- Close the filling hole of a small water tank that slides into a robot cleaner. It is opened by hand at every filling and must not get lost.
- Datum: centre of the 14 mm hole, on the floor of a shallow well in the tank's roof, z = 0.
- The wall round the hole is 2.6 mm thick.
- A second hole, 4 mm across, is free at x = −24, y = 0, in the same floor.
- The well's outer lip passes at y = 9.9 and curves round the plug's side with a radius of 168 mm, centred at x = 0, y = −158; at x = ±24 it is at y = 8.2.
- A round hollow for a fingertip, 20 mm wide and 5 mm deep, is centred at x = 23.8, y = −7.9.
- When the tank is in the robot, a ceiling lies at z = 2.4.
- The tank may be tipped or carried on its side when full; the water can then stand about 230 mm above the hole.
- Tap water, 5 to 40 °C. 100,000 a year.

Plug, seal, pull tab and tether can be one piece if the material is soft. Silicone stretches enough to pass its own beads through the holes, and to be stripped off the mould's core. It also lasts in water.

The plug's skirt is 14.4 mm across in the 14 mm hole, so it seals all round. A bead, 15 mm across, starts 2.7 mm down, just behind the 2.6 mm wall, and holds the plug in. The skirt is hollow with a wall of about 1.7 mm, which lets it fold inward when it is peeled out.

The head is 19 mm across and 1.8 mm thick, and stays 0.6 mm under the ceiling. It runs out into a tab that ends at x = 23, over the finger hollow, so a fingertip can get under it.

A strap, 4 mm wide and 1 mm thick, leads to a solid stud with the same kind of bead. The stud stays in the small hole when the plug is out.

The model, in CadQuery:

```python
"""Filler plug. A tab peels it out, and a strap with a stud keeps it on the tank."""

import math
import cadquery as cq

THIN = 1.8
FILLER_D = 14
PLUG_TAB = 22
TETHER_L = 24
STUD_D = 4


def polar(r, angle, at=(0, 0)):
    return at[0] + r * math.cos(angle), at[1] + r * math.sin(angle)


def bead(r):
    return [(r, 0), (r, -2.7), (r + 0.3, -3.1), (r + 0.3, -3.5), (r - 0.7, -4.6)]


r, stud = FILLER_D / 2 + 0.2, STUD_D / 2 + 0.2
tab = (PLUG_TAB - 5, 0)
tangent = math.acos((9.5 - 6) / tab[0])

plug = (
    cq.Workplane("XY")
    .moveTo(*polar(9.5, tangent))
    .threePointArc((-9.5, 0), polar(9.5, -tangent))
    .lineTo(*polar(6, -tangent, tab))
    .threePointArc((tab[0] + 6, 0), polar(6, tangent, tab))
    .close()
    .extrude(THIN, taper=3)
)
tether_end = cq.Workplane("XY").center(-TETHER_L, 0).circle(4).extrude(THIN, taper=3)
strap = cq.Workplane("XY").box(TETHER_L, 4, 1, centered=(False, True, False)).translate((-TETHER_L, 0, 0))
skirt = (
    cq.Workplane("XZ")
    .polyline(bead(r) + [(r - 1.7, -4.6), (r - 1.8, 0)])
    .close()
    .revolve(360, (0, 0, 0), (0, 1, 0))
)
tether_stud = (
    cq.Workplane("XZ", origin=(-TETHER_L, 0, 0))
    .polyline([(0, 0)] + bead(stud) + [(0, -4.6)])
    .close()
    .revolve(360, (0, 0, 0), (0, 1, 0))
)

result = plug.union(strap).union(tether_end).union(skirt).union(tether_stud)
```
